The rear shell of a delivery robot and the dark band above it come off as one piece. This part joins the two and fixes their upper edge to the chassis.

Datum: two steel ears on the chassis with M5 threads, 180 mm apart and level, their faces looking aft.

- Shell and band: 3 mm plastic. The outer skin lies about 16 mm aft of the ears in the middle and 12 mm at the threads, bowed with a 900 mm radius and leaning forward 4°.
- The shell has a 14.8 mm hole in line with each thread. Its top edge is 16 mm above the threads; the band starts just over it.
- A moving lid plate passes 30 mm above the threads.
- M5 button-head screws, driven from outside, must lie below the skin.
- Hand loads when the shell is pulled off or leaned on; rain.
- 100 a year.

Screwing through the shell would squeeze 3 mm of formed plastic and put the load on two small spots. Here the screws clamp only this part, and the shell hangs on a wide bond.

A curved strip, 208 mm long and about 2.3 mm thick, follows the inside of the skin with 0.19 mm for adhesive. It reaches from 14 mm below the threads to 28 mm above, which stays clear of the lid plate. Some 30 mm of that height holds the shell and about 10 mm the band, so the strip also keeps the two in line.

Two 14 mm bosses start at the ears' faces and pass out through the shell's holes to 0.5 mm under the skin. Each keeps a 5 mm floor with a 5.5 mm hole under the screw's head, and a 10.2 mm counterbore sinks the head.

Strip and bosses lie at different angles on a double curve. Sintered PA12 makes them in one piece without a tool.

The part in CadQuery (millimetres):

```python
"""Rear cleat. Bonded behind the rear shell and its band; two bosses come through the shell and are screwed to the chassis's two ears.
The origin lies on the floor under the robot's rear axle, with +y aft and +z up; the ears' threads are at x = 90 and -90, y = 191, z = 778."""

import math
import cadquery as cq

WALL = 3
FAR = 700
BOND = 0.19
END_R, SIDE_R, WAIST_Y = 900, 3500, -148
UPPER = ((350, 267, -566, 228, 122, 90), (460, 260, -555, 224, 122, 89), (570, 250, -539, 219, 123, 88),
         (680, 238, -519, 213, 124, 87), (780, 226, -497, 207, 125, 86), (850, 216, -479, 202, 126, 85))
DECK_REAR = 165
CLEAR = {3: 3.4, 4: 4.5, 5: 5.5, 6: 6.6, 8: 9}
LID_Z = 808.1
KEEPER_X = 90
EAR_Y, EAR_Z, EAR_BOSS, EAR_SEAT = 191, 778, 14, 5  # the ears' faces and the height of their threads; the bosses' diameter and floor
SIDES = (1, -1)


def tangents(a, ra, b, rb, r, side):
    """Where a corner of radius r touches the arcs about a and b from inside."""
    span, way = (b - a).Length, (b - a).normalized()
    run = ((ra - r) ** 2 - (rb - r) ** 2 + span ** 2) / (2 * span)
    centre = a + way * run + cq.Vector(-way.y, way.x) * (side * math.sqrt((ra - r) ** 2 - run ** 2))
    return a + (centre - a) * (ra / (ra - r)), b + (centre - b) * (rb / (rb - r))


def plan(z, w, nose, tail, front_r, rear_r, inset=0):
    """A level outline of the body: bowed nose, flanks and tail, and four round corners."""
    flank = cq.Vector(w - SIDE_R, WAIST_Y)
    a, b = tangents(cq.Vector(0, nose + END_R), END_R - inset, flank, SIDE_R - inset, front_r - inset, 1)
    d, c = tangents(cq.Vector(0, tail - END_R), END_R - inset, flank, SIDE_R - inset, rear_r - inset, -1)
    points = [(p.x, p.y) for p in (a, b, c, d)] + [(-p.x, p.y) for p in (d, c, b, a)] + [(a.x, a.y)]
    outline = cq.Workplane("XY", origin=(0, 0, z)).moveTo(*points[0])
    for point, r in zip(points[1:], (front_r, SIDE_R, rear_r, END_R, rear_r, SIDE_R, front_r, END_R)):
        outline = outline.radiusArc(point, -(r - inset))
    return outline.wire().val()


def leaning(rows, column):
    """Each row with the angle at which that column grows along the rows."""
    pairs = [(rows[max(k - 1, 0)], rows[min(k + 1, len(rows) - 1)]) for k in range(len(rows))]
    return [(row, math.atan2(b[column] - a[column], b[0] - a[0])) for row, (a, b) in zip(rows, pairs)]


def body(rows, inset=0):
    """The solid through level outlines, or the one that lies inset under its surface."""
    return cq.Workplane(obj=cq.Solid.makeLoft(
        [plan(row[0] + inset * math.sin(lean), *row[1:], inset * math.cos(lean)) for row, lean in leaning(rows, 1)]))


w, seats = KEEPER_X + EAR_BOSS, [(0, s * KEEPER_X) for s in SIDES]
bosses = (
    cq.Workplane("ZX", origin=(0, EAR_Y, EAR_Z))
    .pushPoints(seats)
    .circle(EAR_BOSS / 2)
    .extrude(30)
    .intersect(body(UPPER, 0.5))
)
cleat = (
    cq.Workplane("XY", origin=(0, DECK_REAR, EAR_Z - EAR_BOSS))
    .box(2 * w, FAR - DECK_REAR, LID_Z - 2 - (EAR_Z - EAR_BOSS), centered=(True, False, False))
    .intersect(body(UPPER, WALL + BOND))
    .cut(body(UPPER, WALL + 2.5))
    .union(bosses)
    .copyWorkplane(cq.Workplane("ZX", origin=(0, EAR_Y + 20, EAR_Z)))
    .pushPoints(seats)
    .cboreHole(CLEAR[5], 2 * 5.1, 20 - EAR_SEAT)
)

result = cleat
```
